A bag pole stands behind the left rear corner of a laboratory machine, held by two equal brackets at heights 252 mm apart. 400 brackets a year.

Taking the pole's axis as datum, with x towards the machine's middle:

- Pole: stainless tube, 19 mm outside. It slides in from above at the installation site and is then fixed with a hand tool from behind.
- The machine's rear panel, 2 mm steel, has its outer face 28 mm in front of the axis. Its edge is at x 2.2.
- Inside the panel a steel frame begins at x 27, so M4 screws from inside must lie between the two. Their holes can be placed to suit.
- Bags tilt the pole with about 1 N m, and pole and bags weigh 3 kg.
- In view; wiped with alcohol.

The pole stands outboard of the panel's edge, so the bracket can't be symmetrical: a ring round the tube, and a foot beside it. Milled 6061 aluminium, anodised, gives this cranked shape without a casting pattern.

The foot covers x 2.5 to 25.5, which keeps it on the panel. Two M4 threads at x 8 and 20, 8 mm deep, leave room for screw heads beside the inner frame.

The bore is 19.2 mm with a lead-in at the top, so the tube drops in easily. An M4 set screw from the rear takes up the 0.2 mm and fixes the height. The ring's wall is 14.5 − 9.6 = 4.9 mm, which gives that screw seven turns of thread.

The load is small: 1 N m over 252 mm is 4 N at each bracket. A height of 20 mm is therefore plenty for strength. The upper edges are chamfered by 0.5 mm.

CAD program (CadQuery, mm):

```python
"""Pole bracket."""

import math
import cadquery as cq

PITCH = {3: 0.5, 4: 0.7, 5: 0.8, 6: 1.0}
LEAD_IN, EDGE_BREAK = 0.3, 0.5  # on milled seats and edges
REAR_Y = 398
POLE_AT = (-129, 426)
POLE_D = 19
BRACKET_H = 20
BRACKET_R = 14.5
BRACKET_SCREWS = (8, 20)


def polar(r, degrees):
    return r * math.cos(math.radians(degrees)), r * math.sin(math.radians(degrees))


def tapped(at, m, thread):
    """A blind tapped hole along +y: the thread at its major diameter, and the core hole beyond it."""
    core = m - PITCH[m]
    drilled = thread + 3 * PITCH[m]
    return (
        cq.Workplane("XY", origin=at)
        .polyline([
            (0, 0),
            (m / 2, 0),
            (m / 2, thread),
            (core / 2, thread),
            (core / 2, drilled),
            (0, drilled + 0.18 * core),
        ])
        .close()
        .revolve(360, (0, 0), (0, 1))
    )


BRACKET_FOOT = REAR_Y - POLE_AT[1]

foot = (
    cq.Workplane("XY")
    .polyline([
        (2.5, BRACKET_FOOT),
        (25.5, BRACKET_FOOT),
        (25.5, BRACKET_FOOT + 12),
        polar(BRACKET_R, 30),
        polar(BRACKET_R, 215),
    ])
    .close()
    .extrude(BRACKET_H)
)

bracket = (
    cq.Workplane("XY")
    .circle(BRACKET_R)
    .extrude(BRACKET_H)
    .union(foot)
    .faces(">Z")
    .edges()
    .chamfer(EDGE_BREAK)
)
bracket = (
    bracket.faces(">Z")
    .workplane(origin=(0, 0, BRACKET_H))
    .cskHole(POLE_D + 0.2, POLE_D + 0.2 + 2 * LEAD_IN, 90)
)
bracket = bracket.cut(
    cq.Workplane("XZ", origin=(0, 0, BRACKET_H / 2)).circle(4 / 2).extrude(-(BRACKET_R + 1))  # M4
)
for x in BRACKET_SCREWS:
    bracket = bracket.cut(tapped((x, BRACKET_FOOT, BRACKET_H / 2), 4, 8))

result = bracket
```
